This panel closes the rear end of a vehicle's base, round both corners.

1. Datum: the floor, and the middle of the rear face.
2. The base is 640 mm wide with 80 mm corner radii. The panel covers it from 32 to 272 mm above the floor. The base's fixed top sheet lies inside the panel's upper edge, 0.5 mm from it all round.
3. A side panel, 1.5 mm thick, ends 89.25 mm ahead of the rear face on each side. The seam should be even, and about 0.5 mm wide.
4. Brackets behind the rear face have M4 threads 146 mm to each side, at 74 and 150 mm height. The screws have 24 mm cover heads.
5. A light in each corner shows a lens 83 mm high over 15 degrees of the corner, centred at 156 mm.
6. A rubber safety edge, 22 mm high, is bonded on at 50 mm height. It runs round both corners and over the side panels, and ends 193 mm ahead of the rear face. Its 7 mm lead sleeve enters in the middle.
7. It comes off straight to the rear, and survives trolley knocks.
8. 100 a year.

One sheet wraps the whole end, so no seam falls on a corner. It is 1.5 mm DC01, flush with the side panels, cut by laser and powder-coated. With 80 mm corners it is rolled rather than folded. At 100 a year that needs no press tool, and steel takes knocks better than a thin plastic shell.

The legs run 9.25 mm past each corner and, with the panel on its shims, stop 0.5 mm short of the side panels. They are short and straight, so the panel pulls off to the rear. The safety edge reaches 104 mm past them, and must not be bonded to the side panels there.

Four 7 mm holes take the M4 screws, and the cover heads hide the holes. That leaves 1.5 mm to shift the panel down, 1 mm up before the safety edge meets the lower heads, and 0.5 mm sideways before a leg meets the base's top sheet. It can't set the seam, whose width runs fore and aft, along the screws: without shims, any error in the rolled legs would go straight into its 0.5 mm. So the legs are 0.5 mm longer than the seam alone would ask, and end 89.25 mm ahead of the panel's own rear face. At each screw a steel shim 20 mm wide, normally 0.5 mm thick and from 0 to 1 mm as needed, goes between bracket and panel until the seam is even. That makes up for legs up to 0.5 mm too long or too short. The chosen shims are glued to the brackets, so that they stay there when the panel comes off. At the rear they widen the gap to the top sheet, normally to 1 mm and at most to 1.5 mm.

Each corner has a slot 84 mm high and 16 degrees wide, which clears the lens by about half a millimetre all round. An 8 mm hole in the middle, 50 mm above the floor, passes the safety edge's lead.

The part in OpenSCAD (millimetres):

```openscad
// Rear skirt. z = 0 is the floor; the rear face lies at y = 465, with its middle at x = 0.

$fn = 96;

HALF_W = 320;
HALF_L = 465;
CORNER = 80;
SKIN = 1.5;
SEAM = 0.5;
SKIN_HOLE = 7;
CLEARANCE = 32;
BASE_TOP = 272;
SEAM_Y = 376;
SHIM = 0.5;  // normally between brackets and panel, to set the seam; the panel is drawn without it, right against the brackets
BACK_SCREW_Z = 150;
END_SCREW_X = 146;
END_SCREW_Z = 74;
LAMP_Z = 156;
LAMP_H = 84;
LAMP_ARC = 16;
BUMPER_Z = 50;
BOTH = [1, -1];
eps = 0.01;

// The vehicle's outline, with corners of radius r round fixed centres.
module outline(r) {
    offset(r = r, $fn = 360)
        square([2 * (HALF_W - CORNER), 2 * (HALF_L - CORNER)], center = true);
}

// A U of sheet round the vehicle's rear, as far as the seam.
module wrap(z0, z1) {
    legs = SEAM_Y + SEAM / 2 - SHIM;  // the shims move the rear panel back by as much
    translate([0, 0, z0])
        linear_extrude(z1 - z0)
            intersection() {
                difference() {
                    outline(CORNER);
                    outline(CORNER - SKIN);
                }
                translate([-HALF_W - 1, legs])
                    square([2 * HALF_W + 2, HALF_L]);
            }
}

// A hole through the rear face.
module rear_hole(x, z, d) {
    translate([x, HALF_L + eps, z])
        rotate([90, 0, 0])
            cylinder(d = d, h = SKIN + 2 * eps);
}

// A section in the corner's radial plane, swept evenly to both sides.
module lamp_wedge(side) {
    translate([side * (HALF_W - CORNER), HALF_L - CORNER, LAMP_Z])
        rotate([0, 0, 90 - side * 45 - LAMP_ARC / 2])
            rotate_extrude(angle = LAMP_ARC, $fn = 360)
                translate([CORNER - 3, -LAMP_H / 2])
                    square([4, LAMP_H]);
}

module rear_skirt() {
    difference() {
        wrap(CLEARANCE, BASE_TOP);
        for (s = BOTH) {
            lamp_wedge(s);
            for (z = [END_SCREW_Z, BACK_SCREW_Z])
                rear_hole(s * END_SCREW_X, z, SKIN_HOLE);
        }
        rear_hole(0, BUMPER_Z, 8);  // for the bumper's lead
    }
}

rear_skirt();
```
